In the foot of a welding robot, three cables run round a central pedestal, double back in a rolling bend, and return above themselves. This part carries the upper run. Heights are from the floor, angles and radii from the vertical swivel axis.

- Three lugs with M5 threads, tops at 137 mm, on radius 108 mm at 100°, 165° and 220°.
- The cables lie side by side at radii 92, 108.5 and 124 mm, with diameters of 20, 13 and 18 mm. They slide on the part as the robot swivels, and weigh less than 1 kg here.
- The underside of the thickest is to lie at 142 mm.
- A reducer fills the middle out to radius 79.5 mm; the drum's wall begins at 135.5 mm.
- The rolling bend sweeps everything except the arc from 87° to 231°.
- Dry, indoors; 1,500 a year.

The cables rub on this part at every swivel, so I want a slippery plastic with nothing standing up from it. Acetal sheet does that, and a laser cuts the outline without a mould.

The sheet is 5 mm thick, which fills the height from lugs to cables. The three cables side by side span radii 82 to 133 mm, and I make the shelf exactly that wide. It leaves about 2.5 mm to the reducer and to the drum. It runs from 92° to 228°, so the rolling bend stops 3° or more short of either end.

Three countersunk M5 screws hold it, with their heads flush under the cables. The longest span between lugs is about 120 mm, which is little for less than a kilogram. The corners are rounded to 6 mm, and tumbling takes the sharpness off the laser-cut edges.

CAD program (CadQuery, mm):

```python
"""Cable shelf. Its underside is drawn at z = 0, which lies 137 mm above the floor; the z axis is the swivel axis."""

import math
import cadquery as cq


def polar(r, angle):
    return r * math.cos(math.radians(angle)), r * math.sin(math.radians(angle))


CLEARANCE = {3: 3.4, 4: 4.5, 5: 5.5, 6: 6.6, 8: 9, 10: 11}
CLIP_SCREW = (5, 16)
CLIP_SCREW_HEAD = 11.2
SHELF_THICK, SHELF_RADII, SHELF_ARC = 5, (82, 133), (92, 228)  # carries the upper run of the trunks where their bend never comes
SHELF_LUGS = (100, 165, 220)
SHELF_CIRCLE = 216
SHELF_SCREWS = [polar(SHELF_CIRCLE / 2, angle) for angle in SHELF_LUGS]

(inner, outer), (start, end) = SHELF_RADII, SHELF_ARC
middle = (start + end) / 2
shelf = (
    cq.Workplane("XY")
    .moveTo(*polar(inner, start))
    .lineTo(*polar(outer, start))
    .threePointArc(polar(outer, middle), polar(outer, end))
    .lineTo(*polar(inner, end))
    .threePointArc(polar(inner, middle), polar(inner, start))
    .close()
    .extrude(SHELF_THICK)
    .edges("|Z")
    .fillet(6)
    .faces(">Z")
    .workplane(origin=(0, 0, SHELF_THICK))
    .pushPoints(SHELF_SCREWS)
    .cskHole(CLEARANCE[CLIP_SCREW[0]], CLIP_SCREW_HEAD, 90)
)

result = shelf
```
